Two beams, front and rear, join the columns at the top of a labelling machine and carry the pick unit and label head between them. The columns' faces are 1,650 mm apart. Cast gussets with 90 mm legs meet each end from above and below, and want 10 mm slots with M8 nuts.

Take the left column's face and the beam's mid-height as datum. A 45 mm square cross beam arrives at 282.5 mm, centred 22.5 mm up, and another at 179 mm, centred 22.5 mm down. Each has an M8 button screw in its end, to be tightened from outside with a 5 mm key. A cross beam 90 mm high arrives at 642.5 mm.

The front beam carries the most, about 400 N. It should sag less than 1 mm, because the label's position hangs on it. Clear panes will be screwed to the outer faces. Plan for 20 a year.

Anodised 45 x 90 profile, set on edge, suits all the neighbours. It has two rows of slots, 22.5 mm above and below its middle, just where the two small cross beams arrive, and its height matches the large one.

Its second moment is about 1.27 million mm⁴. With all 400 N at mid-span the sag is 400 x 1,650³ / (48 x 70,000 x 1,270,000) = 0.4 mm. A 45 x 45 length, at about 167,000 mm⁴, would sag 3.2 mm.

The beam is sawn to 1,649 mm, so it drops between the columns with 0.5 mm at each end, and the gussets take up the gap.

Two 7 mm holes pass through from front to back, 282 mm from the left end in the upper slot and 178.5 mm in the lower. The key reaches the cross beams' screws through them. All else attaches in the slots, so the front and rear beams are alike.

The model, in build123d:

```python
"""Upper beam, drawn along z from its left end, which lies 0.5 from the column's face; y runs up from mid-height, x to the rear.

TALL_POST_X and PICK_BEAM_X place the upper and the lower small cross beam, from mid-span.
"""

import math
from functools import cache
from build123d import *

TUBE = 150
COLUMN_X = 900
P, SLOT, LIP, CORE, CORE_THREAD, KEYHOLE = 45, 10, 4.5, 6.8, 24, 7  # 45 series profile, slot 10
SPAN = 2 * COLUMN_X - TUBE
TALL_POST_X = -542.5
PICK_BEAM_X = -646
X, Y, Z = Vector(1, 0, 0), Vector(0, 1, 0), Vector(0, 0, 1)
ADD, CUT = Mode.ADD, Mode.SUBTRACT
FROM_BASE = (Align.CENTER, Align.CENTER, Align.MIN)


def both(half):
    return -half, half


def rods(d, points, way, length, mode=ADD):
    """A cylinder from each point along a way."""
    with Locations(*[Plane(Vector(p), z_dir=way) for p in points]):
        Cylinder(d / 2, length, align=FROM_BASE, mode=mode)


def holes(d, points, way, depth):
    rods(d, points, way, depth, CUT)


@cache
def profile_section(tall):
    """45 x 45, or 45 x 90 with its long side along y."""
    half, cell = P / 2, P / 2 * tall
    side = [(SLOT / 2, 1), (SLOT / 2, -LIP), (10.5, -LIP), (10.5, -10), (7.5, -13)]
    faces = [(0, half + cell, 0), (0, -half - cell, 180), *[(x, y, -math.copysign(90, x)) for x in both(half) for y in {-cell, cell}]]
    with BuildSketch() as sketch:
        RectangleRounded(P, P + 2 * cell, 3)
        for x, y, angle in faces:
            with Locations(Location((x, y), angle)):
                Polygon(*side, *[(-a, b) for a, b in side[::-1]], align=None, mode=CUT)
        with Locations(*[(x, y) for x in both(half - 6) for y in both(half + cell - 6)]):
            Rectangle(7, 7, mode=CUT)
        with Locations(*[(0, y) for y in {-cell, cell}]):
            Circle(CORE / 2, mode=CUT)
        if tall:
            quarter = [(20, 9.5), (11, 9.5), (7.5, 13)]
            upper = [*quarter, *[(-a, b) for a, b in quarter[::-1]]]
            Polygon(*upper, *[(-a, -b) for a, b in upper], align=None, mode=CUT)
    return sketch.sketch


BEAM = SPAN - 1
length = BEAM
tall = True
threads = ()
keys_x = [(P / 2, BEAM / 2 + TALL_POST_X), (-P / 2, BEAM / 2 + PICK_BEAM_X)]
keys_y = ()
deep = CORE_THREAD

with BuildPart() as piece:
    extrude(profile_section(tall), length)
    for end in threads:
        holes(8, [(0, 0, end * length)], -Z if end else Z, deep)
    for y, z in keys_x:
        holes(KEYHOLE, [(-P, y, z)], X, 2 * P)
    for z in keys_y:
        holes(KEYHOLE, [(0, -2 * P, z)], Y, 4 * P)

result = piece.part
```
